Under the spine of a large display figure hangs a horizontal steel plate to which eight fixed legs are attached. One end of the plate is held by a post. This part holds the other end from the spine.

Heights are counted from the plate's upper face:

- the plate is 8 mm thick, and the part stands on it, on the figure's centre line;
- the spine is two parallel round tubes of 42.4 mm, with a clear gap of 40 mm between them; their axes are 86 mm up and their tops 107 mm up;
- another flat plate lies across the tops of the tubes, directly over this place.

It carries up to 400 N from the legs, and must keep the plate from tilting sideways when a leg is fitted on one side only, which puts 45 N m on it. The joint is permanent. The space is sheltered but damp. Quantity: 12 a year.

The gap between the spine tubes is 40 mm, so a 40 mm square tube drops between them and touches both along their widest line. That gives a straight weld on each side without any shaping.

It is 107 mm long, from the leg plate to the level of the tubes' tops, where the upper plate begins. Both cuts are square, so the lower end sets the leg plate parallel to the spine.

Strength hardly matters. The 400 N spread over some 300 mm² of steel is under 2 MPa, and 45 N m from one leg bends the section to about 13 MPa. What counts is the 40 mm wide footprint, which resists tilting; a single flat strip across the gap would be much softer one way. A 2 mm wall in mild steel S235 welds easily. The piece is only sawn.

The part in CadQuery (millimetres):

```python
"""Sternum hanger, drawn lying along x: its lower end, on the leg plate, is at x = 0.

STERNUM_TOP (the leg plate's upper face) and POST_TOP[1] (the tops of the spine tubes) are heights above the floor.
"""

import cadquery as cq

BASE_TUBE = (40, 2)
POST_TOP = (610, 500)
STERNUM_TOP = 393

side, wall = BASE_TUBE
length = POST_TOP[1] - STERNUM_TOP

bore = (
    cq.Workplane("YZ")
    .rect(side - 2 * wall, side - 2 * wall)
    .extrude(length)
    .edges("|X")
    .fillet(wall)
)

result = (
    cq.Workplane("YZ")
    .rect(side, side)
    .extrude(length)
    .edges("|X")
    .fillet(2 * wall)
    .cut(bore)
)
```
